Each line contact in a 60 A connector is a slit brass sleeve. Its brass relaxes when warm, so a separate spring must press its fingers onto the plug's 8 mm pin. Design that spring.

The sleeve is 11 mm outside and 8.15 mm in the bore. Two crossed slits, 0.8 mm wide and 36 mm deep, divide it into four fingers. A groove with a 10.4 mm floor runs from 2.8 to 15.2 mm behind the tip, and the spring goes on over the tip. There is free room 18 mm across round the sleeve.

I want 140 N on the pin in all. Four of these and an earth contact at 180 N make 740 N; at a friction of 0.37 the plug then takes 274 N, and 350 N is the limit. The air may be damp. With four in a connector, we need 20,000 a year.

The squeeze has to last in a warm contact, so I use an open band of stainless spring steel 301, stamped from strip and curled. It is curled tighter than it sits, so it always presses inwards.

The model shows the band free, as it is curled, with a bore of 10.0 mm and a gap of about 28°. A bore of 10.4 mm, to match the groove's floor on the open sleeve, would not do: on an 8 mm pin the fingers close by 0.15 mm, the floor is then 10.25 mm across, and a 10.4 mm band would hang loose and press with nothing. From 10.0 mm the pin opens the band by 0.25 mm, which takes about 140 N. At 12 mm wide the band has 0.2 mm of play at each edge. The groove is 0.3 mm deep and so holds half of the 0.6 mm thickness, which keeps the band in place when a pin drags the fingers along.

The gap lets the band open on the pin, where it grows to about 36°. To put it on, pinch the fingers together: the slits let the 11 mm tip close to 10 mm, whereas opening the band itself by 1 mm would bring its steel close to yielding. A finger spans about 81°, so wherever the band turns, the gap cannot leave a finger free.

That 0.6 mm and this curl give 140 N is an estimate, to be tested. The free bore is the size to correct, as each 0.1 mm is worth about 55 N. Thickness is too coarse, since stiffness goes with its cube: 0.7 mm would be 1.6 times as stiff and could take the plug past its limit.

The model, in build123d:

```python
"""Line sleeve spring, drawn free, as it is curled. The sleeve's fingers are pinched together to put it on."""

from build123d import *

PIN_D = 8
SLEEVE_WALL = 1.5
BAND_W = 12
LINE_BAND_T = 0.6
BAND_SUNK = 0.3
BAND_GAP = 40  # if it lay on the open sleeve
BAND_CURL = 0.4  # the free bore is this much under the open groove's floor; correct it here after the test


def outline(points):
    """A polygon; a corner with a third number is rounded to that radius."""
    with BuildSketch() as sketch:
        Polygon(*[p[:2] for p in points], align=None)
        for p in points:
            if len(p) > 2:
                fillet(sketch.vertices().sort_by_distance((*p[:2], 0))[0], p[2])
    return sketch.sketch


def turned(profile, arc=360):
    """A profile of (radius, z) revolved about Z, evenly to both sides of X."""
    with BuildPart() as solid:
        with BuildSketch(Plane.XZ.rotated((0, 0, -(arc % 360) / 2))):
            add(outline(profile))
        revolve(axis=Axis.Z, revolution_arc=arc)
    return solid.part


def band_bore(pin):
    return pin + 2 * (SLEEVE_WALL - BAND_SUNK)


bore = band_bore(PIN_D) - BAND_CURL
thickness = LINE_BAND_T
width = BAND_W
gap = 360 - (360 - BAND_GAP) * (band_bore(PIN_D) + thickness) / (bore + thickness)  # the strip keeps its length

with BuildPart() as band:
    add(turned([(bore / 2, 0), (bore / 2 + thickness, 0), (bore / 2 + thickness, width), (bore / 2, width)], 360 - gap))

result = band.part
```
